On each side of a 200 t gantry a long cabinet ties two wheel housings together. It is bolted to them at the top, and lower down through lugs. This part is the housing's half of one lower joint.
- It stands on the housing's flat, upright end wall of 12.7 mm plate, which begins 150 mm above the floor.
- One M24 bolt, lying across the machine, 90 mm out from the wall and 370 mm above the floor.
- The cabinet's own lug, 25.4 mm thick, lies flat against one side of this part.
- The cabinet's end wall is 275 mm from the housing's.
- Braking pushes or pulls with up to 120 kN at the bolt, along the machine.
- Indoor use, 40 a year.

The joint is a single lap, so the 120 kN does more than pull: it also bends the lug sideways. I cut it from 25.4 mm S355 plate and weld it to the wall.

The middles of the two lugs are 25.4 mm apart, which gives 3.05 kN m. At the bolt hole the plate is 168 mm wide, or 143 mm net, and sees about 198 MPa from that bending and 33 MPa from the pull. The bolt presses on the hole with 120,000 / (24 x 25.4) = 197 MPa.

The outline widens from 120 mm at the tip to 240 mm at the wall, so that the weld is long where the load enters thin wall plate. The tip lies 60 mm beyond the hole's centre and stays 125 mm short of the cabinet. The hole is 25 mm, cut with the outline, and the outer corners are rounded to 40 mm.

CAD program (build123d, mm):

```python
"""Housing lug, drawn lying flat: x runs out from the wall, y up from the bolt's height, z across the machine."""

from build123d import *

T25 = 25.4
CLEAR = {3: 3.2, 6: 6.6, 8: 9, 12: 13.5, 16: 17.5, 22: 23, 24: 25}
LUG_REACH = 90
LUG_R = 60


def outline(*corners, mode=Mode.ADD):
    """A polygon in the sketch; a third number rounds that corner."""
    face = Face(Wire.make_polygon([c[:2] for c in corners]))
    for x, y, radius in (c for c in corners if len(c) == 3):
        face = face.fillet_2d(radius, [face.vertices().sort_by_distance((x, y, 0))[0]])
    add(face if face.normal_at().Z > 0 else -face, mode=mode)


def holes(points, d):
    with Locations(*points):
        Circle(d / 2, mode=Mode.SUBTRACT)


with BuildPart() as part:
    with BuildSketch():
        outline((0, -2 * LUG_R), (LUG_REACH + LUG_R, -LUG_R, 40), (LUG_REACH + LUG_R, LUG_R, 40), (0, 2 * LUG_R))
        holes([(LUG_REACH, 0)], CLEAR[24])
    extrude(amount=T25 / 2, both=True)

result = part.part
```
